We need the base of a small bench belt sander, 3,000 a year. It carries the whole machine, 1.36 kg, and must stop it from tipping.

Datum: middle of the length, on the line of the upright's front face, y to the rear.
- The upright is 160 mm long. Its flange lies on the base, with 4.5 mm holes at x = −65, 0 and 65, y = 14, for M4 screws with nuts.
- Four rubber feet, 15 mm across the top, go underneath where you choose. Each comes with an M4 screw from below that stands 3.5 mm above the foot.
- The centre of mass is at about y = 11.

Work is pressed down with 30 N as far forward as y = −39.5. A finger pushes the switch forward with 3 N, 85 mm above the bench. The motor's cover reaches back to y = 99, and people will lean on it. Blades drip water.

The base has to spread the feet and give their screws a thread. I use 2 mm stainless 304, laser-cut and tumbled: it stands water, and 2 mm gives an M4 screw nearly three pitches. The four foot holes are drilled and tapped; the three for the upright are plain 4.5 mm.

The plate is 160 x 149 mm with 8 mm corners and runs from y = −41 to 108. The feet sit 9 mm in from the edges, so their 15 mm tops stay on the plate, at y = −32 and 99.

The brief's 1.36 kg at y = 11 includes a plate 100 mm deep. The other 49 mm add 0.12 kg at the back, which makes 1.48 kg at about y = 17. The weight resists forward tipping with 14.5 N x 49 mm = 711 N mm. The 30 N press is 7.5 mm outside the front feet and asks 225 N mm; the switch asks 3 x 85 = 255 N mm. Backward, the cover sets the depth. On a plate 100 mm deep the rear feet stand 49 mm short of the cover's end, and about 11 N there lifts the front: a light touch is safe and a real lean isn't. So the plate runs back to y = 108, which puts the rear feet at y = 99, under that end. Weight leaned on the cover then comes down no further back than the feet, and the front stays on the bench.

The model, in CadQuery:

```python
"""Base."""

import cadquery as cq

M4 = 4
CLEAR_M4 = 4.5
SHEET = 2
LENGTH, BASE_FRONT, BASE_R = 160, 41, 8
BASE_DEPTH = 149  # puts the rear feet under the end of the motor's cover
FOOT_INSET = 9
BASE_MIDDLE = BASE_DEPTH / 2 - BASE_FRONT
FEET = [(i * (LENGTH / 2 - FOOT_INSET), BASE_MIDDLE + j * (BASE_DEPTH / 2 - FOOT_INSET)) for j in (-1, 1) for i in (-1, 1)]
FLANGE_SCREWS = [(x, 14) for x in (-65, 0, 65)]

base = (
    cq.Workplane("XY")
    .center(0, BASE_MIDDLE)
    .rect(LENGTH, BASE_DEPTH)
    .extrude(SHEET)
    .edges("|Z")
    .fillet(BASE_R)
)
base = base.cut(cq.Workplane("XY").pushPoints(FEET).circle(M4 / 2).extrude(SHEET))
base = base.cut(cq.Workplane("XY").pushPoints(FLANGE_SCREWS).circle(CLEAR_M4 / 2).extrude(SHEET))

result = base
```
